Background: a small motor that spins a spray disc hangs at the lower end of a carbon rod on a drone. One part must join the two on a common axis.

Datum: the motor's top shoulder, z upward.

- Motor: body 45 mm in diameter, with a spigot 37.9 mm in diameter and 9 mm high. Two M3 threads enter the spigot from opposite sides at z 4.5.
- Rod: 19.7 mm outside, 17 mm inside, coming from above and ending at z 11.
- A 4.8 mm cable leaves the middle of the spigot and runs up the rod.
- The hanging parts weigh 0.3 kg. The disc turns at 12,000 rpm. A crooked joint would tilt it and its spray.
- It is wetted with crop chemicals and must shed liquid.
- 1,600 are needed each year.

Static load is trivial: 0.3 kg at three times gravity is 9 N. Alignment decides the process. I turn the neck from 6061-T6 and bore the seats for motor and rod in one chucking, so they share an axis. Anodising then guards the neck against the crop chemicals.

The motor's seat is 38 mm in diameter and 9.5 mm deep. The spigot therefore never bottoms, and the motor's shoulder sets the position. Two 3.4 mm holes at z 4.5 pass its screws through a 3.5 mm wall.

The rod's bore is 20 mm. It leaves 0.15 mm all round for adhesive and holds about 20 mm of the rod. That play would let the rod tilt by 0.3 mm in 20 mm, or 0.9°, so a jig must centre it on the motor's seat until the adhesive sets. The cable passes straight through.

Outside, the neck is 45 mm wide at the motor, flush with its body, and narrows in a cone to 26 mm round the rod. Liquid runs off the cone. Only the top rim round the rod is flat, 2.5 mm wide; a sloping fillet of adhesive must cover it, or liquid will stand there. The whole part is 31 mm long.

CAD program (OpenSCAD, mm):

```openscad
// Atomizer neck. z points up; the motor's shoulder, the brief's datum, lies at z = -416.

$fn = 96;

BOTH = [1, -1];
eps = 0.5;

NECK_FROM = -385;
ATOMIZER_D = 45;
ATOMIZER_TOP = -416;
ATOMIZER_SPIGOT = [38, 9];  // diameter, length
NECK_HOLE_D = 3.4;
NECK_HOLE_DEPTH = 4;
NECK_HOLE_Z = ATOMIZER_TOP + 4.5;

// Corners (radius, z)
NECK_OUTSIDE = [
    [12.5, NECK_FROM],
    [13, NECK_FROM - 0.5],
    [13, NECK_FROM - 8],
    [ATOMIZER_D / 2, NECK_FROM - 19],
    [ATOMIZER_D / 2, ATOMIZER_TOP]
];
NECK_INSIDE = [
    [ATOMIZER_SPIGOT[0] / 2 + 0.5, ATOMIZER_TOP],
    [ATOMIZER_SPIGOT[0] / 2, ATOMIZER_TOP + 0.5],
    [ATOMIZER_SPIGOT[0] / 2, ATOMIZER_TOP + ATOMIZER_SPIGOT[1] + 0.5],
    [10, ATOMIZER_TOP + ATOMIZER_SPIGOT[1] + 0.5],
    [10, NECK_FROM]
];

// Radial holes through the skirt, drilled from the outside in
module neck_holes() {
    for (s = BOTH)
        translate([0, s * ATOMIZER_D / 2, NECK_HOLE_Z])
            rotate([s * 90, 0, 0])
                translate([0, 0, -eps])
                    cylinder(d = NECK_HOLE_D, h = NECK_HOLE_DEPTH + eps);
}

module neck() {
    difference() {
        rotate_extrude()
            polygon(concat(NECK_OUTSIDE, NECK_INSIDE));
        neck_holes();
    }
}

neck();
```
